We need the clear body of a single-use 125 mL media bottle, 1,000,000 a year. Heights are from the bench. It stands in a 53 mm square tray pocket.

The screw cap fixes the neck: rim at 101.1 mm, bore 28 mm, and one right-hand thread, 37.5 mm nominal with 4.23 mm pitch, from 78.5 to 89.1 mm. The cap's edge comes down to 77.3 mm, and its bore is 35 mm at the rim. A cone in the cap, 20° from the axis, presses on the mouth's inner edge with about 420 N.

A fork 3 mm thick with a 37 mm slot lifts the bottle by its neck. Cartons on the cap press it down with 100 N. Mark every 25 mL, within 2.5 mL. It must empty by 150° of tilt, weigh under 45 g, take −80 to 60 °C and electron-beam sterilising, and briefly hold 0.7 bar.

PET is clear and takes the beam. I blow it in a mould that parts through opposite corners, so all four 52.4 mm flats draw. A blow pin sizes the 28 mm mouth, whose rounded edge gives the cone a smooth seat.

The wall is 1.4 mm. As a long square tube, the body bears about 0.5 × 0.07 × (51/1.4)² = 46 MPa in the leak test, below PET's yield of about 55. The mass is about 39 g.

The 45° shoulder runs dry just past 135°. A 42 mm ring, its top 1.5 mm below the cap's edge, rests on the fork. The throat narrows to 30.8 mm outside, so the 34.2 mm lip overhangs to break drips and still clears the cap's bore.

The inside section of 2,442 mm² spaces the lines 10.24 mm apart; their 45° flanks let them leave the mould. A groove keeps the base weld off the bench. Ring, lip, thread and carton load need trials.

The part in CadQuery (millimetres):

```python
"""Bottle."""

import cadquery as cq
from math import cos, pi, radians, sin, sqrt, tan

SIDE = 52.4
CORNER_R = 6  # upright corners and heel
SHOULDER_Z, SHOULDER_ANGLE = 69, 45
ARCH_R = 5  # blend between the flats and the shoulder
WALL = 1.4  # even up to the rim, where a preform's neck is thicker
PUSH_UP_D, PUSH_UP_H = 30, 3  # as broad as will strip from a mould of two halves
PARTING = -45  # the mould parts through two corners
RELIEF_R, RELIEF_H = 2.5, 0.5  # a groove along the parting keeps the base weld off the bench
NECK_D, NECK_R = 34.7, 2
RING_D, RING_T, RING_R, RING_Z = 42, 1.4, 0.6, 75.1  # support ring; RING_R rounds its edge and its roots
RIM_Z, LIP_D, LIP_H = 101.1, 34.2, 0.9  # pouring lip
MOUTH_D, THROAT_H = 28, 3
THREAD_D, PITCH, TURNS, THREAD_Z = 37.5, 4.23, 2.5, 78.5
THREAD_TOP = THREAD_Z + TURNS * PITCH
RUN_OUT = 0.8
TICKS, TICK_ML, TOP_TICK_Z = 5, 25, 53.2
TICK_L, TICK_W, TICK_H = 7, 0.9, 0.3
TICK_STEP = TICK_ML * 1000 / ((SIDE - 2 * WALL) ** 2 - (4 - pi) * (CORNER_R - WALL) ** 2)
HEIGHT = 106.3


def push_up(x):
    """Height of the push-up's arc at a distance from the axis."""
    r = ((PUSH_UP_D / 2) ** 2 + PUSH_UP_H ** 2) / (2 * PUSH_UP_H)
    return PUSH_UP_H - r + sqrt(r ** 2 - x ** 2)


def blown_form(inset=0):
    """The bottle's skin, or with an inset the room within it, which only narrows from body to mouth, so that it drains."""
    neck, throat, lip = NECK_D / 2, MOUTH_D / 2 + WALL, LIP_D / 2
    angle = radians(SHOULDER_ANGLE)
    shoulder_foot = SHOULDER_Z - (SIDE - neck) * tan(angle)
    # square body with round corners and heel
    body = (
        cq.Workplane("XY", origin=(0, 0, inset))
        .box(SIDE - 2 * inset, SIDE - 2 * inset, RIM_Z - inset, centered=(True, True, False))
        .edges("|Z or <Z")
        .fillet(CORNER_R - inset)
    )
    # push-up, shoulder, neck, taper and throat; the wall turns out into the lip, which rounds the mouth
    # the profile starts an inset beyond the axis, so that its offset ends on the axis
    bend = NECK_R * tan((pi / 2 - angle) / 2)
    profile = (
        cq.Workplane("XZ")
        .moveTo(-inset, push_up(inset))
        .threePointArc((PUSH_UP_D / 4, push_up(PUSH_UP_D / 4)), (PUSH_UP_D / 2, 0))
        .lineTo(SIDE, 0)
        .lineTo(SIDE, shoulder_foot)
        .lineTo(neck + bend * cos(angle), SHOULDER_Z - bend * sin(angle))
        .tangentArcPoint((neck, SHOULDER_Z + bend), relative=False)
        .lineTo(neck, THREAD_TOP + RUN_OUT)
        .lineTo(throat, RIM_Z - THROAT_H)
        .lineTo(throat, RIM_Z - LIP_H)
        .lineTo(lip, RIM_Z - LIP_H)
        .lineTo(lip, HEIGHT)
        .lineTo(-inset, HEIGHT)
        .close()
    )
    if inset:
        profile = profile.offset2D(-inset)
    form = body.intersect(profile.revolve(360, (0, 0, 0), (0, 1, 0)))
    # relief for the base weld
    relief = (
        cq.Workplane("YZ", origin=(-SIDE, 0, RELIEF_H - RELIEF_R))
        .circle(RELIEF_R + inset)
        .extrude(2 * SIDE)
        .rotate((0, 0, 0), (0, 0, 1), PARTING)
    )
    form = form.cut(relief)
    # arches, where the shoulder cuts the flats
    return form.faces("%CONE").faces("<Z").edges("not (%LINE or >Z)").fillet(ARCH_R - inset)


hollow = True

neck, thread = NECK_D / 2, THREAD_D / 2
# support ring
ring = cq.Workplane("XY", origin=(0, 0, RING_Z - RING_T / 2)).circle(RING_D / 2).extrude(RING_T)
bottle = (
    blown_form()
    .union(ring)
    .edges("%CIRCLE")
    .filter(lambda e: abs(e.Center().z - RING_Z) < RING_T)
    .fillet(RING_R)
)
bottle = bottle.union(
    cq.Workplane("XZ")
    .polyline([(neck, THREAD_Z - RUN_OUT), (thread, THREAD_Z), (thread, THREAD_TOP), (neck, THREAD_TOP + RUN_OUT)])
    .close()
    .revolve(360, (0, 0, 0), (0, 1, 0))
)
# scale lines, from the middle of the front face to the left; they are rooted in the wall
ticks = (
    cq.Workplane("XZ", origin=(0, TICK_H - SIDE / 2, 0))
    .pushPoints([(-TICK_L / 2, TOP_TICK_Z - n * TICK_STEP) for n in range(TICKS)])
    .slot2D(TICK_L, TICK_W)
    .extrude(2 * TICK_H)
    .faces("<Y")
    .edges()
    .chamfer(TICK_H)
)
bottle = bottle.union(ticks)
if hollow:
    bottle = bottle.cut(blown_form(WALL))

result = bottle
```
